- Hollow corner piece of a robot arm. It joins the elbow drive's output to the forearm, at right angles.
- Datum: the crossing of the drive axis (z) and the forearm axis (y).
- Drive: 98 mm spigot, seam centred at z = −49, with 24 radial M3 threads there and an O-ring on a 96.5 mm nose ending at z = −39. A 4 mm dowel sits at 53.5 mm radius. The drive's housing turns round the seam with a 115.6 mm bore.
- Forearm: 68 mm spigot, seam centred at y = 70, 24 radial M3 threads, O-ring on a 66.5 mm nose ending at y = 60, 3 mm dowel at 37.5 mm radius. Its skirt is 81.4 mm inside.
- A silicone band, 6.5 mm wide and 2 mm thick, lies round each neck and hides the screws. At the drive it presses a PTFE slide ring on the mouth of the turning housing.
- A cover closes the side at z = +56, with four M3 screws on a 72 mm circle.
- Leads with plugs 10.2 × 10 × 5.2 mm pass through.
- Peak torque 217 N m about z, 181 N m about y.
- IP54, beside people; 600 a year.

Two crossing rooms and a smooth outside suit a casting, so I pour A356 in a gravity die round a sand core, with 5 mm walls, then machine only the interfaces and paint the rest.

Both necks hold by friction on their spigots, so they are fine bored to H6. They are 8.5 mm thick at the drive and 6.5 mm at the forearm, with countersunk holes for the radial screws. Behind the holes a ramp leads into a bore 0.7 mm smaller in radius, where the O-ring seals without having rubbed over a hole edge.

The body starts round, 119 mm at the drive, and becomes a rounded square of about 110 mm at the cover. The cored room follows the square, which keeps the wall even. The four cover screws stand on its diagonals, nearly 20 mm inside the wall, so a 6 mm web gives them their metal. They enter it in spot faces 1 mm deep that also locate the cover's feet. A 52 mm opening in the web gives access to the leads.

The part in CadQuery (millimetres):

```python
"""Elbow."""

import math
import cadquery as cq

WRIST_OFFSET = 141
DRILL_POINT = 0.3  # of the diameter
PRESS = 0.005
LEAD_IN = 0.5
BAND_WIDTH, BAND_THICK = 6.5, 2  # the bands of the fixed seams are as wide as the others, to hide the screws
SHOULDER = -BAND_WIDTH / 2
NECK_END = 7
BORE_END = -11
SEAL_STEP, RAMP = 0.7, (-4, -5.2)  # the O-ring passes the screws' holes untouched, and a ramp of 30 degrees leads it into a narrower bore
SEAM_SCREW_CLEAR = 3.4
COUNTERSINK = (6, 0.35)
DOWEL_ANGLE = 90
LARGE_SEAM = dict(r=59.5, bore=49, count=24, dowel=4, dowel_length=10, dowel_r=53.5)
ELBOW_SEAM = dict(r=42.5, bore=34, count=24, dowel=3, dowel_length=8, dowel_r=37.5)
LARGE_BRANCH = 74
SMALL_OUT, SMALL_BRANCH = 62, 54
BOSS = 10
POST_D, POST_R = 3, 36
POST_COUNT = 4
POST_START = 45
ELBOW_BRANCH = 70
ELBOW_OFFSET = WRIST_OFFSET - SMALL_BRANCH - SMALL_OUT  # of the forearm's axis from the arm's first axis
ELBOW_START = ELBOW_OFFSET - LARGE_BRANCH
ELBOW_ROWS = [(ELBOW_START - SHOULDER, 59.5, 2), (-20, 59.8, 2.08), (10, 58.8, 2.28), (35, 57.2, 2.55), (59, 55, 2.8)]
ELBOW_BLEND = (44.5, 54.5, 62)
WALL, FACE, WEB, OPENING, SPOT = 5, 56, 6, 26, 1


def turned(profile):
    """A solid turned about z from (radius, height) points."""
    return cq.Workplane("XZ").polyline(profile).close().revolve(360, (0, 0, 0), (0, 1, 0))


def drilled(d, depth):
    """A hole from z = 0 downward, with the drill's point."""
    return turned([(0, 0), (d / 2, 0), (d / 2, -depth), (0, -depth - DRILL_POINT * d)])


def bore(d, low, high):
    return cq.Workplane(origin=(0, 0, low)).circle(d / 2).extrude(high - low)


TURNS = [math.radians(angle) for angle in range(-90, 270, 15)]


def reach(half, fullness, turn):
    """The radius of a rounded square in one direction."""
    return half / (abs(math.cos(turn)) ** fullness + abs(math.sin(turn)) ** fullness) ** (1 / fullness)


def loop(points):
    edge = cq.Edge.makeSpline(points, periodic=True, parameters=list(range(len(points) + 1)))
    return cq.Wire.assembleEdges([edge])


def outline(z, half, fullness):
    return loop([cq.Vector(math.cos(t), math.sin(t), 0) * reach(half, fullness, t) + cq.Vector(0, 0, z) for t in TURNS])


def skinned(*runs):
    """A solid whose skin is lofted through each run of closed curves in turn, with a crease where two runs meet."""
    faces = [cq.Face.makeFromWires(runs[0][0]), cq.Face.makeFromWires(runs[-1][-1])]
    for run in runs:
        loft = cq.Solid.makeLoft(run, len(run) == 2)
        # the ends of a loft have a single edge, its skin also has a seam
        faces.extend(face for face in loft.Faces() if len(face.Edges()) > 1)
    return cq.Solid.makeSolid(cq.Shell.makeShell(faces)).fix()


def lofted(*runs):
    return skinned(*[[outline(*row) for row in rows] for rows in runs])


def inset(rows, wall):
    return [(z, half - wall, fullness) for z, half, fullness in rows]


def row_at(rows, z):
    """Half width and fullness between the rows."""
    first = min(max(sum(row[0] < z for row in rows) - 2, 0), len(rows) - 4)
    near = rows[first:first + 4]
    weights = [math.prod((z - b[0]) / (a[0] - b[0]) for b in near if b is not a) for a in near]
    return [sum(w * row[i] for w, row in zip(weights, near)) for i in (1, 2)]


def saddle(rows, r, y, below, above, spread):
    """The blend from a branch of radius r at y into a barrel, which it meets below and above the branch and spread degrees to each side."""
    def on_barrel(z, aside, sink):
        turn = math.pi / 2 - aside
        return cq.Vector(math.cos(turn), math.sin(turn), 0) * (reach(*row_at(rows, z), turn) - sink) + cq.Vector(0, 0, z)

    curves = []
    for t in TURNS:
        full = 1 + (0.14 if math.sin(t) < 0 else 0.06) * math.sin(2 * t) ** 2
        z = (above if math.sin(t) > 0 else below) * math.sin(t) * full
        aside = math.radians(spread) * math.cos(t) * full
        start, end = cq.Vector(r * math.cos(t), y, r * math.sin(t)), on_barrel(z, aside, 0.6)
        handle = (end - start).Length * 0.3
        leaving = cq.Vector(0.05 * math.cos(t), -1, 0.05 * math.sin(t))
        landing = (end - on_barrel(z * 0.99, aside * 0.99, 0.56)).normalized()
        curves.append((start, start + leaving * handle, end - landing * handle, end))
    rings = [
        loop([a * (1 - u) ** 3 + b * (3 * u * (1 - u) ** 2) + c * (3 * u * u * (1 - u)) + d * u ** 3 for a, b, c, d in curves])
        for u in (k / 6 for k in range(7))
    ]
    return skinned(rings, [rings[-1], loop([cq.Vector(end.x * 0.6, -5, end.z * 0.6) for *_, end in curves])])


def neck(seam):
    """The ring that carries the band, with the seats of the screws and the dowel's hole."""
    r, inner = seam["r"] - BAND_THICK, seam["bore"]
    body = turned([
        (inner, SHOULDER), (r, SHOULDER),
        (r, NECK_END - LEAD_IN), (r - LEAD_IN, NECK_END),
        (inner + LEAD_IN, NECK_END), (inner, NECK_END - LEAD_IN),
    ])
    # Radial screws, between which the dowel stands
    (d, deep), hole, through = COUNTERSINK, SEAM_SCREW_CLEAR / 2, inner - r - 1
    screw = (
        cq.Workplane("XZ")
        .polyline([(1, 0), (1, d / 2), (-deep, d / 2), (hole - d / 2 - deep, hole), (through, hole), (through, 0)])
        .close()
        .revolve(360, (0, 0, 0), (1, 0, 0))
        .val()
    )
    screws = (
        cq.Workplane()
        .polarArray(r, DOWEL_ANGLE + 180 / seam["count"], 360, seam["count"])
        .eachpoint(lambda loc: screw.moved(loc))
    )
    dowel = drilled(seam["dowel"] - 2 * PRESS, seam["dowel_length"] / 2 + 1)
    return body.cut(screws).cut(dowel.translate((0, seam["dowel_r"], NECK_END)))


def neck_bore(seam):
    """Below the screws: the ramp, and the bore in which the O-ring seals."""
    wide, narrow = seam["bore"], seam["bore"] - SEAL_STEP
    return turned([(0, SHOULDER), (wide, SHOULDER), (wide, RAMP[0]), (narrow, RAMP[1]), (narrow, BORE_END), (0, BORE_END)])


def branch_room(seam, branch, wall):
    """The cored room inside a branch, along y"""
    wide, narrow, end = seam["r"] - wall - 1, seam["bore"] - SEAL_STEP - 1.5, branch + BORE_END
    room = turned([
        (0, 0), (wide, 0), (wide, end - 4 - (wide - narrow)), (narrow, end - 4),
        (narrow, branch + NECK_END + 4), (0, branch + NECK_END + 4),
    ])
    return room.rotate((0, 0, 0), (1, 0, 0), -90)


def elbow_rooms():
    """The cored room, its mouths toward the neck and the cover, and the branch"""
    rows, start = inset(ELBOW_ROWS, WALL), ELBOW_ROWS[0][0]
    throat = LARGE_SEAM["bore"] - SEAL_STEP - 1.5
    body = [(z, *row_at(rows, z)) for z in (start + 18, -10, 10, 30, FACE - WEB)]
    return [
        lofted([(start + 10, throat + 0.5, 2), body[0]], body),
        bore(2 * throat, start - 14, start + 11),
        bore(2 * OPENING, 0, FACE + 4),
        branch_room(ELBOW_SEAM, ELBOW_BRANCH, WALL),
    ]


elbow_neck = cq.Location((0, 0, ELBOW_START), (0, 1, 0), 180)
branch = cq.Location(cq.Plane((0, ELBOW_BRANCH, 0), (1, 0, 0), (0, 1, 0)))
seams = [(elbow_neck, LARGE_SEAM), (branch, ELBOW_SEAM)]

elbow = cq.Workplane(obj=lofted(ELBOW_ROWS)).union(
    cq.Workplane(obj=saddle(ELBOW_ROWS, ELBOW_SEAM["r"], ELBOW_BRANCH + SHOULDER, *ELBOW_BLEND))
)
for room in elbow_rooms():
    elbow = elbow.cut(room)
elbow = elbow.cut(cq.Workplane(origin=(0, 0, FACE)).rect(200, 200).extrude(20))
for place, seam in seams:
    elbow = elbow.cut(cq.Workplane(obj=neck_bore(seam).val().moved(place)))

posts = cq.Workplane(origin=(0, 0, FACE)).polarArray(POST_R, POST_START, 360, POST_COUNT)
elbow = elbow.cut(posts.circle(BOSS / 2 + 0.1).extrude(-SPOT))
elbow = elbow.cut(posts.circle(POST_D / 2).extrude(-WEB - 1))

for place, seam in seams:
    elbow = elbow.union(cq.Workplane(obj=neck(seam).val().moved(place)))

result = elbow
```
